Stone fruit of 55 mm and more, up to 0.25 kg, rides in this piece, which tips 45° to the near side to drop it. Heights are from the chain's axis, distances from the lane's centre line. It pivots 5 to the far side and 14 up, in 4.75 mm seats in walls 8.7 to 11.7 either side of its middle. Those walls also have faces to stop a 6.6 mm bar, 20 above the pivot. A trigger's arm, 2.8 to 5.7 behind the cradle's middle, props it with an end face 16 to the far side and 28 up; the tipping cradle must lift that arm again.

Roller discs up to 62 across rise through it, one 10 wide in the middle and two from 15.5 to 24 out, with axles 42 ahead and 53 behind. Their track runs 31 to 37 out. A scale lifts the cradle from below. It gets damp; 2,000 a year.

The discs cut up the plan. What is left is a narrow spine across the lane, two pairs of fingers at 8.2 to 12.6 mm out, between the middle and outer discs, and two wings from 28 mm out. It is 72 x 100 mm, a shell 3 mm thick that dips in the middle and slopes down at the wings, so fruit leaves when it tips.

The pivot is only 5 mm from the fruit's middle, so the arm props with 2.5 × 5 / 14 = 0.9 N. A post 9.4 mm deep carries the trunnions, a stud for the arm, a hollow bar for the stops and a paddle that lifts the arm.

Two feet for the scale have 2.2 mm walls at 29.5 mm out, between discs and track. Their four 4 mm holes are drilled, slanted 30° so that the drill passes under the wings. PA6-GF30 keeps the thin fingers stiff. The mould has a curved parting and two slides.

The model, in build123d:

```python
"""Small cradle. z = 0 is the chain's axis, +y is the near side and +x points backward along the lane; only in SMALL does x point ahead."""

from math import acos, atan2, cos, degrees, dist, radians, sin, tan
from build123d import *

DRAFT = 1
DEEP_DRAFT = 0.6
TRUNNION_D = 4.5
HUB_R = 3.6
HUB_CORE = 2.1
END_PLAY = 0.2
PLATE_H = 15
ROOF_Z = PLATE_H / 2
LEG_Z = -15.5
END_PLATE_IN = 8.6
END_PLATE_T = 3.2
LATCH_X = (2.8, 5.7)
SPRING_X = 6.2
POST_AT = (-5, 14)
TRIGGER_AT = (20.5, 27.5)
POST_HALF_T = 1.8
POST_HALF_W = 4.7
PROP_AT = (-16, 28)
PROP_DEEP = 3.8
STOP_AT = (-5, 34)
STOP_R = 3.3
PADDLE_AT = (-15.5, 13.4)
PADDLE_R = 1.2
SMALL = dict(x=-19, turn=0, link=4, ends=(-13, 73), roller=(42, 40), lift=32, skirt=LEG_Z, windows=[(-16, -8), (6, 76)], hooks=[(-1, 4.5)], end_wall=16, lever=-2.5, wall=END_PLATE_IN, waist=0,
             disc_r=31, disc_in=15.5, disc_out=24, dish_r=24, dish=2.5, hub_r=6.6, hub_end=37, mid_r=27.5, mid_half=5)
CRADLE_T = 3
CRADLE_RIB_T, CRADLE_RIB = 2, (3, 2.7, 1.6, -0.8)  # under each finger, with its depth at each row
SMALL_CRADLE = dict(step=9, across=(0, 11, 22, 30, 36, 44, 53, 64),
                    heights=[(64.5, 67, 73, 78, 80, 74, 64.5, 53), (66.5, 69, 74, 78.5, 80, 74, 64.5, 53), (72.5, 74, 76.5, 79, 80, 74, 64.5, 53),
                             (78.7, 79.5, 80, 80, 80, 74, 64.5, 53), (83.5, 83.8, 82.5, 81, 80, 74, 64.5, 53), (87, 87, 85, 82, 80, 74, 64.5, 53)],
                    plan=[(6.5, 0), (6.5, 8, 3), (33, 8.2, 2), (33, 12.6, 2), (5, 12.8, 3), (5, 28, 3), (30, 28, 3), (36, 34, 3), (35, 50, 3), (0, 50)],
                    foot=dict(y=29.5, top=25, bottom=23, z=67, web=74, holes=(-15, 15)))  # the feet pass between the roller's discs and the lifting track
FOOT_T, FOOT_HOLE_D, FOOT_HOLE_Z, FOOT_HOLE_TILT = 2.2, 4, 71.4, 30  # the holes slant, so that a drill passes under the wing


def slope(angle):
    return tan(radians(angle))


def bearing(a, b):
    """Direction from a to b, in degrees."""
    return degrees(atan2(b[1] - a[1], b[0] - a[0]))


def swung(point, about, angle):
    c, s, u, v = cos(radians(angle)), sin(radians(angle)), point[0] - about[0], point[1] - about[1]
    return about[0] + u * c - v * s, about[1] + u * s + v * c


def polar(about, radius, angle):
    return swung((about[0] + radius, about[1]), about, angle)


def wall_faces(point, inner=END_PLATE_IN):
    """How far a cross wall's two faces lie from x = 0 at (y, z)."""
    lean = (abs(point[0]) + max(point[1] - ROOF_Z, 0)) * slope(DEEP_DRAFT)
    return inner + lean, inner + END_PLATE_T - lean


PROP_FACE = [polar(PROP_AT, PROP_DEEP / 2, bearing(PROP_AT, TRIGGER_AT) + side * 90) for side in (1, -1)]


def outline(*corners):
    """A face through corners (u, v) or (u, v, radius)."""
    with BuildSketch() as face:
        with BuildLine():
            Polyline(*[c[:2] for c in corners], close=True)
        make_face()
        for c in corners:
            if len(c) > 2:
                fillet(face.vertices().sort_by_distance((*c[:2], 0))[0], c[2])
    return face.sketch


def both_sides(half):
    """Corners of a shape that is symmetric about v, from those of its right half."""
    return [*half, *[(-c[0], *c[1:]) for c in reversed(half) if c[0]]]


def wrapped(*circles):
    """The face inside a band drawn round circles (u, v, radius), listed anticlockwise."""
    after = [*circles[1:], circles[0]]
    normals = [bearing(a, b) - degrees(acos((a[2] - b[2]) / dist(a[:2], b[:2]))) for a, b in zip(circles, after)]
    with BuildSketch() as face:
        with BuildLine():
            for k, (a, b) in enumerate(zip(circles, after)):
                arc = CenterArc(a[:2], a[2], normals[k - 1], (normals[k] - normals[k - 1]) % 360)
                Line(arc @ 1, swung((b[0] + b[2], b[1]), b, normals[k]))
        make_face()
    return face.sketch


def discs(d, *centres):
    with BuildSketch() as face:
        with Locations(*centres):
            Circle(d / 2)
    return face.sketch


def drafted_plan(near, far, reach, draft=DRAFT):
    """Plan of a rib along y, from x = near to far, which thins toward both ends."""
    lean = reach * slope(draft)
    return outline((near, 0), (near + lean, -reach), (far - lean, -reach), (far, 0), (far - lean, reach), (near + lean, reach))


def hub_core(at, waist):
    """Hubs are cored from both ends; the pins meet at x = waist."""
    with BuildPart() as core:
        extrude(Plane.YZ.offset(waist) * discs(HUB_CORE, at), amount=20, both=True, taper=-DEEP_DRAFT)
    return core.part


def pivot_hub(at, radius, parting, far_wall=END_PLATE_IN):
    """A hub along x between two cross walls, with a trunnion in each; it is thickest at x = parting."""
    with BuildPart() as hub:
        for side, (inner, outer) in ((1, wall_faces(at)), (-1, wall_faces(at, far_wall))):
            extrude(Plane.YZ.offset(parting) * discs(2 * radius, at), amount=side * (inner - END_PLAY) - parting, taper=DEEP_DRAFT)
            extrude(Plane.YZ.offset(parting) * discs(TRUNNION_D, at), amount=side * (outer + 0.5) - parting)
        ends = hub.faces().filter_by(Axis.X).sort_by(Axis.X)
        chamfer(ends[0].edges() + ends[-1].edges(), 0.3)
    return hub.part


def bowl(form, below, thick=None):
    """The cradle's whole bowl, lowered by below: a shell of that thickness, or all that lies under it."""
    rows = [(side * k * form["step"], row) for side in (-1, 1) for k, row in list(enumerate(form["heights"]))[::side] if k or side > 0]
    with BuildPart() as body:
        for x, row in rows:
            points = both_sides([(y, z - below) for y, z in zip(form["across"], row)][::-1])
            with BuildSketch(Plane.YZ.offset(x)):
                with BuildLine():
                    add(Edge.make_spline([Vector(p) for p in points], parameters=[-y for y, _ in points]))
                    if thick:
                        under = [(y, z - thick) for y, z in points]
                        add(Edge.make_spline([Vector(p) for p in under], parameters=[-y for y, _ in under]))
                        Line(points[0], under[0])
                        Line(points[-1], under[-1])
                    else:
                        Polyline(points[0], (points[0][0], -20), (points[-1][0], -20), points[-1])
                make_face()
        loft()
    return body.part


def cradle_plan(form):
    quarter = form["plan"]
    half = [*[(c[0], -c[1], *c[2:]) for c in reversed(quarter[1:-1])], *quarter[1:-1]]
    return outline(*both_sides(half))


def cradle_underside(form):
    """Post, ribs and weighing feet."""
    foot, top, root = form["foot"], 105, form["heights"][0][0] - CRADLE_T
    with BuildPart() as under:
        low = POST_AT[1] - HUB_R - 0.3
        lean = (top - root + 20) * slope(DEEP_DRAFT)
        extrude(Plane.XZ * outline(*both_sides([(POST_HALF_T, low), (POST_HALF_T, root - 20), (POST_HALF_T + lean, top)])), amount=60, both=True)
        post = both_sides([(POST_HALF_W + 0.3, root - 16, 10), (POST_HALF_W, STOP_AT[1]), (HUB_R + 0.3, low, HUB_R)])
        side_view = outline(*[(POST_AT[0] + c[0], *c[1:]) for c in post], *both_sides([(-foot["y"], foot["web"]), (-foot["y"], top)]))
        extrude(Plane.YZ * side_view, amount=5, both=True, mode=Mode.INTERSECT)
        for side in (-1, 1):
            add(cradle_foot(foot, side, top))
            add(Pos(0, side * (form["across"][1] - 0.7)) * cradle_rib(form, top))
        add(bowl(form, CRADLE_T / 2), mode=Mode.INTERSECT)
    return under.part


def cradle_rib(form, top):
    """Runs under a pair of fingers, and thins toward their tips."""
    keel = [(k * form["step"], row[1] - CRADLE_T - deep) for k, (row, deep) in enumerate(zip(form["heights"], CRADLE_RIB))]
    with BuildPart() as rib:
        extrude(Plane.XZ * outline(*both_sides([*keel, (keel[-1][0], top)])), amount=CRADLE_RIB_T, both=True)
        extrude(Rot(0, 0, 90) * drafted_plan(-CRADLE_RIB_T / 2, CRADLE_RIB_T / 2, keel[-1][0] + 1, DEEP_DRAFT), amount=top, dir=(0, 0, 1), mode=Mode.INTERSECT)
    return rib.part


def foot_hole_plane(foot, side):
    return Plane((0, side * foot["y"], FOOT_HOLE_Z), x_dir=(1, 0, 0), z_dir=(0, side * cos(radians(FOOT_HOLE_TILT)), -sin(radians(FOOT_HOLE_TILT))))


def cradle_foot(foot, side, top):
    y, lean = side * foot["y"], (top - foot["z"]) * slope(DEEP_DRAFT)
    with BuildPart() as plate:
        extrude(Plane.YZ * outline((y - FOOT_T / 2, foot["z"]), (y + FOOT_T / 2, foot["z"]), (y + FOOT_T / 2 + lean, top), (y - FOOT_T / 2 - lean, top)), amount=40, both=True)
        extrude(Plane.XZ * outline(*both_sides([(foot["bottom"], foot["z"], 4), (foot["top"], foot["z"] + 14), (foot["top"] + 1, top)])), amount=60, both=True, mode=Mode.INTERSECT)
        if foot["holes"]:
            extrude(foot_hole_plane(foot, side) * discs(FOOT_HOLE_D, *[(x, 0) for x in foot["holes"]]), amount=4, both=True, mode=Mode.SUBTRACT)
    return plate.part


form = SMALL_CRADLE
far_wall = SMALL["wall"]

with BuildPart() as body:
    add(bowl(form, 0, CRADLE_T))
    extrude(cradle_plan(form), amount=120, mode=Mode.INTERSECT)
    fillet(max(body.faces().sort_by(SortBy.AREA)[-2:], key=lambda f: f.center().Z).edges(), 0.9)
    add(cradle_underside(form))
    fillet([e for e in body.edges().filter_by(GeomType.BSPLINE) if e.length > form["foot"]["top"] and FOOT_T / 2 < abs(e.center().Y) - form["foot"]["y"] < FOOT_T], 1)
    add(pivot_hub(POST_AT, HUB_R, 0, far_wall))
    top, bottom = [(y - 0.04, z) for y, z in PROP_FACE]
    heel = [(bottom[0] - PROP_DEEP, bottom[1] + 0.8, 1), (top[0] - PROP_DEEP, top[1] + 0.5, 1)]
    extrude(Plane.YZ * outline(bottom, *heel, STOP_AT, (POST_AT[0], POST_AT[1] + 5)), amount=POST_HALF_T, both=True)
    extrude(Plane.YZ * outline(top, bottom, *heel), amount=SPRING_X, dir=(1, 0, 0), taper=DEEP_DRAFT)
    extrude(Plane.YZ * wrapped((*POST_AT, PADDLE_R), (*PADDLE_AT, PADDLE_R)), amount=LATCH_X[1], dir=(1, 0, 0), taper=DEEP_DRAFT)
    extrude(Plane.YZ * discs(2 * (STOP_R + far_wall * slope(DEEP_DRAFT)), STOP_AT), amount=far_wall + END_PLATE_T - 0.5, dir=(-1, 0, 0), taper=DEEP_DRAFT)
    add([hub_core(POST_AT, 0), hub_core(STOP_AT, 0)], mode=Mode.SUBTRACT)

result = body.part
```
